A 3.5 inch, 4:3 touch display needs a surround that holds it and lets a finger reach the corners of the picture. Axes: u across, v up the panel, w outward from the panel's datum plane.

The display's glass is 78 x 62 mm, centred on u 0, v 54, with its face at w = -0.3. Its circuit board has its front at w = -4.5 and holes for 2.9 mm tapping screws at u ±49, v 54 ±30.

The bezel that receives you has a rebate 118.6 mm wide, from v 6.7 up to its arched top edge at v 109. Both edges are bowed: at the rebate's sides the lower one lies at v 8.7 and the top one at v 104.4. The rebate's floor is a cylinder of radius 748.5 with its crest at w = 6.5, and the bezel's face lies 1.5 mm above that. Inside the rebate is an opening of 109 x 78 mm, also centred on v 54. No fixings may show from the front, and the surround mustn't press on the glass. Yearly need: 3,000.

The glass lies about 8 mm below the bezel's face, and a straight-sided window that deep would keep fingers off the edge of the picture. So the sides slope outward, 10 mm for every 12 mm of height, from an opening of 73 x 55 mm. They stop at w = 0, which leaves 0.3 mm above the touch glass.

The outer plate is 118 mm wide and 2.5 mm thick. It fills the 1.5 mm rebate and stands 1 mm proud. Adhesive on the rebate's ledge holds it, so nothing shows in front.

Four 6 mm posts run back to w = -4.5 and carry the display. Their 2.4 mm pilot holes are 9 mm deep and stop short of the front face. They pass inside the bezel's opening.

I choose PC-ABS V0, injection moulded with the pull along w. The slopes release by themselves, and the posts have 1 degree of draft.

The model, in CadQuery:

```python
"""Screen surround."""

from math import radians, sqrt, tan
import cadquery as cq

SIDES = (-1, 1)
WALL = 3
DRAFT = 1
BEZEL_CROWN = 8
BEZEL_R = 750
SURROUND_X = 59
SCREEN_V = 54
PILOT = 2.4
DISPLAY_SCREWS = [(s * 49, SCREEN_V + t * 30) for s in SIDES for t in SIDES]
DISPLAY_W = -4.5


def rod(d, length, draft):
    """A pin, boss or hole that narrows along its way by the draft."""
    return cq.Solid.makeCone(d / 2, d / 2 - length * tan(radians(draft)), length)


def over_bezel(depth):
    """All above the bezel's crowned face, in the frame of the sloping panel."""
    start, mid, end = [
        (x, BEZEL_CROWN - BEZEL_R + sqrt((BEZEL_R - depth) ** 2 - x * x))
        for x in (-125, 0, 125)
    ]
    return (
        cq.Workplane("XZ", origin=(0, -60, 0))
        .moveTo(*start)
        .threePointArc(mid, end)
        .lineTo(125, 150)
        .lineTo(-125, 150)
        .close()
        .extrude(-240)
    )


def bezel_outline(half, low, sag, length=30):
    """The surround's outline, seen square to the panel; the top edge is arched like the bezel's."""

    def section(less):
        x, top = half - less, 109 - less
        shoulder, sill = top - x * x / 750, low + less
        return (
            cq.Sketch()
            .arc((x, shoulder), (0, top), (-x, shoulder))
            .segment((-x, shoulder), (-x, sill))
            .arc((-x, sill), (0, sill - sag), (x, sill))
            .segment((x, sill), (x, shoulder))
            .assemble()
            .vertices()
            .fillet(2 - less)
            .reset()
        )

    return (
        cq.Workplane("XY", origin=(0, 0, -5))
        .placeSketch(
            section(0),
            section(length * tan(radians(DRAFT))).moved(cq.Location((0, 0, length))),
        )
        .loft(ruled=True)
    )


def funnel(grow):
    """The sloping sides round the screen."""

    def section(more):
        return (
            cq.Sketch()
            .rect(72 + 2 * more, 54 + 2 * more)
            .vertices()
            .fillet(1 + grow)
            .reset()
        )

    return (
        cq.Workplane("XY", origin=(0, SCREEN_V, 0))
        .placeSketch(section(grow), section(grow + 10).moved(cq.Location((0, 0, 12))))
        .loft(ruled=True)
    )


screws = cq.Workplane("XY", origin=(0, 0, DISPLAY_W)).pushPoints(DISPLAY_SCREWS)
bosses = screws.eachpoint(rod(6, 12, -DRAFT), combine=False)
pilots = screws.eachpoint(rod(PILOT, 9, 0.55), combine=False)

screen_seat = (
    cq.Workplane("XY", origin=(0, SCREEN_V, 0))
    .box(73, 55, 2, centered=(True, True, False))
    .edges("|Z")
    .fillet(1.5)
)

result = (
    bezel_outline(SURROUND_X, 9, 2)
    .intersect(over_bezel(WALL / 2))
    .union(funnel(2.8))
    .union(bosses)
    .cut(over_bezel(-1))
    .cut(funnel(0))
    .cut(screen_seat)
    .cut(pilots)
)
```
